The rim is the sealing face on top of a welded electrical box, on a carrier that is hosed down daily. The box's walls are 1.5 mm thick and enclose 177 x 207 mm; the contents are lifted out through the top. A foam gasket 8 mm wide runs round the opening, and a removable lid presses on it. The lid's eight M4 screws lie at the corners and side middles of a rectangle of 203 x 233 mm about the box's centre. Each goes into a press-in threaded standoff that needs a 7.1 mm hole and also sets how far the foam is squeezed. 200 are needed each year.

Folded flanges would meet at the corners in four joints, just where a gasket leaks. I cut the rim as one closed frame instead, from DC01, and weld it to the walls.

The opening is 177 x 207 mm, the same as the box inside, so nothing catches on the way out and the rim rests on the walls' edges. From there the frame is 21 mm wide: 8 mm for the gasket, then the screw holes, whose near edges are 1.5 mm beyond the foam, and 4.5 mm of metal outside them. Screws outside the gasket can't lead water into the box. That makes the outline 219 x 249 mm, with 6 mm corner radii.

It is 3 mm thick, twice the walls, so that it stays flatter in welding and between screws, and gives the standoffs a firm grip. These clinch: the head, pressed in from below, pushes the rim's steel into a groove. Their holes are therefore drilled to 7.1 mm, with up to 0.08 mm over and nothing under.

The holes' centres are 8 mm from the rim's outer edge, which is what such standoffs usually ask for. A frame 20 mm wide would leave them 1 mm less, and the edge could bulge there and loosen the grip unless a fixture held it while the standoffs are pressed in.

The model, in build123d:

```python
"""Box rim. One unbroken face for the gasket; the lid's screws lie outside it."""

from build123d import *

BOX_L = 180
BOX_W = 210
BOX_T = 1.5
RIM_T = 3
RIM_W = 21  # leaves the standoffs' centres 8 from the outer edge, so that it doesn't bulge as they are pressed in
OPENING_L, OPENING_W = BOX_L - 2 * BOX_T, BOX_W - 2 * BOX_T
RIM_L, RIM_WIDE = OPENING_L + 2 * RIM_W, OPENING_W + 2 * RIM_W
LID_SCREWS = [(x * (RIM_L / 2 - 8), y * (RIM_WIDE / 2 - 8)) for x in (-1, 0, 1) for y in (-1, 0, 1) if x or y]
LID_STANDOFF_HOLE = 7.1

with BuildPart() as rim:
    with BuildSketch():
        RectangleRounded(RIM_L, RIM_WIDE, 6)
        Rectangle(OPENING_L, OPENING_W, mode=Mode.SUBTRACT)
        with Locations(*LID_SCREWS):
            Circle(LID_STANDOFF_HOLE / 2, mode=Mode.SUBTRACT)
    extrude(amount=RIM_T)

result = rim.part
```
